One of four platforms in a vehicle's welded chassis, each carrying the bearing housing of a lifting screw. Sizes run from the vehicle's centre at floor level; the other corners mirror this one.

- The housing, 122 mm across, stands at x 330, y 245 on shims at z 141. It has four M6 screws on a 108 mm circle, at 45 degrees, and two 8 mm dowels 72 mm apart along x.
- A 40 mm collar passes down through its middle.
- M5 standoffs stand at (378, 293), (250, 296) and (381, 192).
- Upright plates below, cut to suit, give support at y 310 to 318, x 240 to 246 and x 404 to 410.
- It also steadies a cheek plate at y 405 to 413, near x 300. Between wall and cheek a beam swings up to z 125.
- Load: 5 kN down.
- The finished chassis fits no mill.
- 1,200 a year.

The seat needs accurate holes on a weldment that can't be milled. I make it a flat laser-cut S355 plate and drill it after welding, through one template laid on all four seats.

At 12 mm thick it gives the M6 screws two diameters of thread. Taken as a beam between the plates at x 243 and 407, it sees about 110 N m. The section beside the middle hole is 85 mm wide, so the stress is about 55 MPa. That hole is 50 mm, 5 mm clear of the collar all round.

An arm 80 mm wide reaches over the swinging beam, 4 mm above it. Its 30 mm tenon ends flush with the cheek's outer face and sets the cheek's place before welding. A 15 mm radius eases the corner where the arm leaves the plate.

CAD program (build123d, mm):

```python
"""Lift seat. Carries a lift housing on its shims; its arm reaches over the swinging beam and is tenoned into the cheek.

x and y run from the vehicle's centre; z = 0 is the middle of the plate's thickness, 135 mm above the floor.
"""

import math
from build123d import *

HALF_W = 415
SKIN_T = 2
PLATE_T = 8
SEAT_T = 12
WALL_Y, BAY_X, CHEEK_Y = 318, 410, HALF_W - SKIN_T  # outer faces of main walls, bulkheads and cheeks
SEAT_X = 235
SEAT_Y = 183
SEAT_ARM_X = 315
CHEEK_TENON = 30
COLUMN_X = 330
COLUMN_Y = 245
HOUSING_PCD = 108
DOWEL = (8, 20)
DOWEL_PITCH = 72
COLLAR_D = 40
PITCH = 12.7
TEETH = 25
KEEPER_R = 68
RAIL_PITCH = (500, 384)
SIDES = (-1, 1)  # near and far side, or rear and front end


def polar(r, angle):
    return r * math.cos(math.radians(angle)), r * math.sin(math.radians(angle))


def circle_of(pcd, count, start=0):
    return [polar(pcd / 2, start + 360 * k / count) for k in range(count)]


def corners(length, width):
    """The corners of a rectangle about the origin; two points if it has no width."""
    return sorted({(a * length / 2, b * width / 2) for a in SIDES for b in SIDES})


KEEPER_AT = tuple(c + p for c, p in zip((COLUMN_X, COLUMN_Y), polar(KEEPER_R, 45)))
DOWEL_HOLES = corners(DOWEL_PITCH, 0)
HOUSING_HOLES = circle_of(HOUSING_PCD, 4, 45)


def pitch_radius(teeth):
    return PITCH / 2 / math.sin(math.pi / teeth)


CHAIN_X, CHAIN_Y = COLUMN_X + pitch_radius(TEETH), COLUMN_Y + pitch_radius(TEETH)
RAIL_POSTS = [(RAIL_PITCH[0] / 2, CHAIN_Y), (CHAIN_X, RAIL_PITCH[1] / 2)]

shoulder, tenon = CHEEK_Y - PLATE_T, SEAT_ARM_X - CHEEK_TENON
with BuildPart() as seat:
    with BuildSketch() as outline:
        Polygon((SEAT_X, SEAT_Y), (BAY_X, SEAT_Y), (BAY_X, WALL_Y), (SEAT_ARM_X, WALL_Y), (SEAT_ARM_X, CHEEK_Y), (tenon, CHEEK_Y), (tenon, shoulder), (SEAT_X, shoulder), align=None)
        fillet(outline.vertices().sort_by_distance((SEAT_ARM_X, WALL_Y, 0))[0], 15)
    extrude(amount=SEAT_T / 2, both=True)
    with Locations((COLUMN_X, COLUMN_Y)):
        Hole(COLLAR_D / 2 + 5)
        with Locations(*DOWEL_HOLES):
            Hole(DOWEL[0] / 2)  # H7
        with Locations(*HOUSING_HOLES):
            Hole(3)
    with Locations(KEEPER_AT, *RAIL_POSTS):
        Hole(2.5)

result = seat.part
```
